The flight controller of our quadcopter needs something soft between it and its carrier plate, because motor vibration upsets its sensors. Datum: the centre of the plate's mounting area, which is 38 mm wide with a 23 mm square window in the middle.

Some controllers are simply stuck down. Others have M3 screws on a 30.5 mm square, which go through into the plate's 3.4 mm holes. Larger ones use a 45 mm square, whose screws must stay clear. There is 32 mm of height above the plate, and the tallest controller stack we use takes 26 mm. The crew should be able to replace the piece by hand. We need 100 a year.

Self-adhesive foam does the damping and the holding in one piece, and it peels off when it is worn. At 3 mm thick it leaves 29 mm above it, enough for the 26 mm stack.

The pad is 38 mm square with 3 mm corners, the full width of the mounting area, so a stuck-down controller gets the largest bond. Four 3.4 mm holes on the 30.5 mm square let screws pass without dragging the foam. The 45 mm pattern lies outside the pad and needs no holes. On either square, screws drawn tight would carry the vibration past the foam: they need rubber grommets in the controller's own holes, and self-locking nuts run on only until they touch. A controller whose holes take no grommets is stuck down without screws. The middle stays solid and bridges the plate's window.

The outline is flat, so a laser cuts it from sheet, and 100 pieces a year need no die. How much vibration it takes out depends on the controller's weight and has to be measured in flight.

CAD program (OpenSCAD, mm):

```openscad
// Controller pad.

$fn = 96;

M3_CLEAR = 3.4;
CORNER_R = 3;
CONTROLLER_PITCH = 30.5;
PAD_SIZE = 38;
PAD_T = 3;

module rounded_square(size, r) {
    offset(r = r)
        square(size - 2 * r, center = true);
}

module holes(pitch, d) {
    for (i = [-1, 1], j = [-1, 1])
        translate([i * pitch / 2, j * pitch / 2])
            circle(d = d);
}

linear_extrude(height = PAD_T)
    difference() {
        rounded_square(PAD_SIZE, CORNER_R);
        holes(CONTROLLER_PITCH, M3_CLEAR);
    }
```
